- Seals a steel plate over an opening in a robot's cast shoulder. Behind it runs the wiring; in front is a motor space that spray and dust can enter (IP54).
- Datum: the opening's lower left corner. The opening is 216 wide and 82 high; its right edge is only 19 high, and from there a 45° slope runs to the top. Corners have 10 mm radius.
- A step 7 mm wide and 2 mm deep surrounds the opening. It is left as cast.
- The plate seats on the metal outside the step, and its screws are outside the step too.
- A motor blocks the front: the plate is lowered in from above, shifted 20 mm to the right, then pressed 6 mm home. It already carries the cables' rubber grommet, which stands 3 mm out of its back and enters the opening. The seal must already be in place and stay there.
- The plate comes off whenever the wiring is changed.
- Quantity: 400 a year.

The plate seats on metal, so the step's depth fixes how far the seal is squeezed. Closed-cell foam 3 mm thick in a 2 mm step is pressed by a third, whatever the screws' torque. The step is left as cast, though: 0.5 mm too deep or too shallow makes that 17% or 50%, so its depth is checked on the castings. It needs little force, which suits a plate whose screws can't be spread evenly.

The foam is self-adhesive. It holds to the casting while the plate slides past, and standing 1 mm proud it stays 5 mm clear of the plate, and 2 mm clear of the grommet, until they are pressed home.

The ring follows the opening and is 6.7 mm wide, 0.3 less than the step, so at nominal size it drops in without catching on the outer wall. Where the cast wall stands further in, the soft foam gives. It needs no screw holes. Laser cutting from sheet handles the sloped corner without a die. The foam must be free of chlorine, such as EPDM: neoprene or PVC foam gives off hydrogen chloride under the laser.

The part in build123d (millimetres):

```python
"""Gland gasket, drawn in the robot's frame: x to the right, y into the casting, z up.

The opening's lower left corner lies at x = -180, z = 392, and the casting's face at y = -16.
"""

from dataclasses import dataclass
from build123d import *

X = Vector(1, 0, 0)
Y = Vector(0, 1, 0)
CHEEK_BACK = -16
GLAND_REAR = -180
GLAND_FLOOR = 392
GLAND_ROOF = 474


@dataclass
class Rebate:
    """The step round an opening, for a foam ring that the cover squeezes by a third as it seats on metal."""
    opening: Face
    at: float
    way: Vector
    wide: float = 7
    deep: float = 2

    @property
    def axis(self):
        return X if self.way.X else Y

    @property
    def floor(self):
        return level(self.axis, self.at - self.deep * self.way.dot(self.axis))


def rounded(corners, r=0):
    """A polygon with rounded corners; a third number in a corner is its own radius."""
    anticlockwise = sum(a[0] * b[1] - a[1] * b[0] for a, b in zip(corners, [*corners[1:], corners[0]])) > 0
    with BuildSketch() as sketch:
        Polygon(*[c[:2] for c in corners[::1 if anticlockwise else -1]], align=None)
        for u, v, *own in corners:
            if radius := own[0] if own else r:
                fillet(sketch.vertices().sort_by_distance((u, v, 0))[0], radius)
    return sketch.face()


def grown(face, by):
    return Face(face.outer_wire().offset_2d(by))


def level(axis, at):
    """The sketch plane square to an axis: (y, z) for X, (x, z) for Y, (x, y) for Z."""
    return Plane.YZ.offset(at) if axis is X else Plane.XZ.offset(-at) if axis is Y else Plane.XY.offset(at)


GLAND_REBATE = Rebate(rounded([(GLAND_REAR, GLAND_FLOOR), (36, GLAND_FLOOR), (36, 411), (-27, GLAND_ROOF), (GLAND_REAR, GLAND_ROOF)], 10), CHEEK_BACK, -Y)  # cast in
rebate = GLAND_REBATE

with BuildPart() as piece:
    extrude(rebate.floor * (grown(rebate.opening, rebate.wide - 0.3) - rebate.opening), 1.5 * rebate.deep, dir=rebate.way)

result = piece.part
```
